In each joint of a robot arm, this pin stops a three-armed star on the motor shaft when power fails; 24,000 are needed a year. It slides in a hardened guide of 5 mm bore and 8 mm length, and a coil spring of 5.4 mm inside diameter, standing on the guide, lifts it; a 2 mm plunger pushes it 3 mm down to free the star. Measured from the guide's top, the star lies between 6.05 and 8.05 mm, its arms end 1.8 mm short of the pin's axis and push sideways with about 60 N, and the pin must stay in the guide when the plunger is taken away, with a space 11 mm wide and 5.9 mm deep free below the guide.

The arms end 1.8 mm short of my axis, so a plain 5 mm pin would catch only their rounded corners. I give it a 9 mm head, which overlaps them by 2.7 mm. The head is 2.6 mm thick, so it covers the 2 mm star with 0.3 mm to spare on each side, and pushed down 3 mm it clears the star by 0.7 mm. Its underside also takes the spring.

The shank is 4.94 mm, which leaves 0.06 mm of play in the guide. At 7 mm above the guide, 60 N bends it to 60 × 7 / 11.8 = 36 MPa, so wear and impact matter more than strength. A 4 mm groove near the lower end takes a 0.7 mm clip that stops under the guide.

A headed shape in such numbers is cold headed from 23MnB4 wire. The groove is rolled, then the pin is hardened, and ground where it slides.

CAD program (build123d, mm):

```python
"""Brake pin, head up. z = 0 is the underside of its head, which stands 5.75 above the guide's top when the pin catches the star.
STAR_AT (the star's underside) and PLATE_THICK (the guide's top) are heights above the underside of the plate that holds the guide."""

import math
from build123d import *

SLIP = 0.04
PLATE_THICK = 6.95
STAR_AT = 13
STAR_THICK = 2
PIN_D = 5
PIN_HEAD_D = 9
PIN_HEAD = 2.6
PIN_LONG = 15.7
PIN_BUSH_LONG = 8
PIN_GROOVE = 4
PIN_CLIP = 0.7
PIN_HEAD_AT, PIN_CLIP_AT = STAR_AT + (STAR_THICK - PIN_HEAD) / 2, PLATE_THICK - PIN_BUSH_LONG - PIN_CLIP - 0.1


def broken(points):
    """A closed outline in which a corner (r, z, c) is chamfered by c."""
    out = []
    for k, p in enumerate(points):
        if len(p) == 2 or not p[2]:
            out.append(p[:2])
            continue
        for q in (points[k - 1], points[(k + 1) % len(points)]):
            part = p[2] / math.dist(p[:2], q[:2])
            out.append((p[0] + (q[0] - p[0]) * part, p[1] + (q[1] - p[1]) * part))
    return out


def outline(points, plane=Plane.XZ):
    with BuildSketch(plane) as sketch:
        Polygon(*broken(points), align=None)
    return sketch.sketch


def annulus(outer, inner, z=0):
    with BuildSketch(Plane.XY.offset(z)) as sketch:
        Circle(outer / 2)
        Circle(inner / 2, mode=Mode.SUBTRACT)
    return sketch.sketch


PIN_R, PIN_NECK = (PIN_D - 0.06) / 2, PIN_CLIP_AT - PIN_HEAD_AT
BRAKE_PIN_PROFILE = [(0, -PIN_LONG), (PIN_R, -PIN_LONG, 0.3), (PIN_R, 0), (PIN_HEAD_D / 2, 0), (PIN_HEAD_D / 2, PIN_HEAD, 0.3), (0, PIN_HEAD)]

with BuildPart() as part:
    revolve(outline(BRAKE_PIN_PROFILE), Axis.Z)
    extrude(annulus(PIN_HEAD_D, PIN_GROOVE, PIN_NECK), PIN_CLIP + SLIP, mode=Mode.SUBTRACT)

result = part.part
```
